Please design the tray that carries the liquid units at the tail of a spraying robot and ties its two frame rails together there. 1,500 a year.

Take x from the centreline, y aft from the pumps' axes, z from the rails' underside. The rails' inner faces stand at x = ±209.3. They are 50.8 high and end at y = 114.

Units standing on the tray, all held by M4 screws from below:
- two pumps at (±150, 0), four screws on a 37 mm square; each clamps a flat sealing plate against the tray
- strainer at (0, −83) and power distributor at (0, 4), two screws each, 40 apart along y
- two flow meters at (±64, 84), two screws each, 40 apart along x

The suction hose arrives from the front, 18 mm above the floor. The units weigh about 2.5 kg; allow 3 g. Leaks and wash water must run off.

One folded sheet does both jobs: a flat floor for the units, and upright flanges that meet the rails. I choose 3.04 mm 5052-H32 because it folds at an inside radius of 4 mm and welds well. 6061-T6 would risk cracking at that radius.

The blank is laser-cut with all its screw holes, so the units' positions don't depend on the folds. It is folded on three sides to 418.6 mm over the flanges, 275 mm long and 42 mm high. The front stays open for the suction hose. The rear flange stiffens the floor across the machine. The two rear corners are cut back 8 mm, so that the neighbouring bends don't meet.

Two drain slots of 50 × 10 mm lie at x = ±90, between the distributor and the pumps. The load is only about 75 N at 3 g, so stiffness and welding settle the sheet, not strength.

The part in FreeCAD (millimetres):

```python
"""Pump tray. Here y is counted from the robot's own origin: the pumps' axes, the brief's y = 0, lie at y = 941."""

import FreeCAD as App
import Part
from FreeCAD import Vector

SIDES = (-1, 1)
UP = Vector(0, 0, 1)
CLEAR = {3: 3.4, 4: 4.5, 5: 5.5, 6: 6.6, 8: 9.0, 10: 11.0}  # ISO 273 medium
SHEET = 3.04
RAIL_W = 25.4
RAIL_X = 222
RAIL_IN = RAIL_X - RAIL_W / 2
TRAY_FRONT, TRAY_REAR, TRAY_H, BEND_R = 775, 1050, 42, 4
PUMP_X = 150
PUMP_Y = 941
PUMP_SCREW = 18.5
STRAINER_Y = 858
METER_X = 64
METER_Y = 1025
SPLITTER_Y = 945
UNIT_SCREW = 20


def corners(x, y):
    return [(sx * x, sy * y) for sx in SIDES for sy in SIDES]


def both(half):
    """A whole outline from the half that lies at +x."""
    return [*half, *((-x, y) for x, y in reversed(half) if x)]


def outline(points):
    """A face through (x, y)."""
    points = [Vector(x, y, 0) for x, y in points]
    return Part.Face(Part.makePolygon(points + points[:1]))


def slot(x, y, length, width, height):
    """An upright slot cutter, long in y."""
    r = width / 2
    s = length / 2 - r
    a, b = Vector(x + r, y - s, 0), Vector(x + r, y + s, 0)
    c, d = Vector(x - r, y + s, 0), Vector(x - r, y - s, 0)
    wire = Part.Wire([
        Part.LineSegment(a, b).toShape(),
        Part.Arc(b, Vector(x, y + s + r, 0), c).toShape(),
        Part.LineSegment(c, d).toShape(),
        Part.Arc(d, Vector(x, y - s - r, 0), a).toShape(),
    ])
    return Part.Face(wire).extrude(UP * height)


def flange(long, high, corner, thickness, radius):
    """A bend and the wall above it, out along +x from the middle of the floor's edge."""
    z = thickness + radius
    section = Part.Face(Part.makePolygon([
        Vector(0, -long, 0),
        Vector(0, long, 0),
        Vector(0, long, thickness),
        Vector(0, -long, thickness),
        Vector(0, -long, 0),
    ]))
    bend = section.revolve(Vector(0, 0, z), Vector(0, -1, 0), 90)
    wall = Part.makeBox(thickness, 2 * long, high, Vector(radius, -long, z))
    tips = [e for e in wall.Edges
            if e.CenterOfMass.z > z + high - 0.01 and abs(e.CenterOfMass.y) > long - 0.01]
    return [bend, wall.makeFillet(corner, tips)]


def fold(floor, flanges, thickness, radius):
    """Sheet with flanges bent up square. A flange: (middle of its edge, angle of its way out, half its length, its height above the bend, corner radius)."""
    parts = []
    for (x, y), angle, long, high, corner in flanges:
        place = App.Placement(Vector(x, y, 0), App.Rotation(UP, angle))
        parts += [s.transformed(place.toMatrix()) for s in flange(long, high, corner, thickness, radius)]
    return floor.multiFuse(parts).removeSplitter()


PUMP_SCREWS = corners(PUMP_SCREW, PUMP_SCREW)
UNIT_SCREWS = [
    *((0, y + s * UNIT_SCREW) for y in (STRAINER_Y, SPLITTER_Y) for s in SIDES),
    *((side * METER_X + s * UNIT_SCREW, METER_Y) for side in SIDES for s in SIDES),
]


def flat_tray():
    half, front, rear, high = RAIL_IN - SHEET - BEND_R, TRAY_FRONT, TRAY_REAR - SHEET - BEND_R, TRAY_H - SHEET - BEND_R
    floor = outline(both([(half, front), (half, rear - 8), (half - 8, rear)])).extrude(UP * SHEET)
    screws = [(s * PUMP_X + x, PUMP_Y + y) for s in SIDES for x, y in PUMP_SCREWS] + UNIT_SCREWS
    cuts = [Part.makeCylinder(CLEAR[4] / 2, SHEET, Vector(x, y, 0)) for x, y in screws]
    cuts += [slot(s * 90, SPLITTER_Y, 50, 10, SHEET) for s in SIDES]  # drains
    floor = floor.cut(Part.makeCompound(cuts))
    side = (rear - 8 - front) / 2
    return floor, [
        ((half, front + side), 0, side, high, 6),
        ((-half, front + side), 180, side, high, 6),
        ((0, rear), 90, half - 8, high, 6),
    ]


result = fold(*flat_tray(), SHEET, BEND_R)
Part.show(result)
```
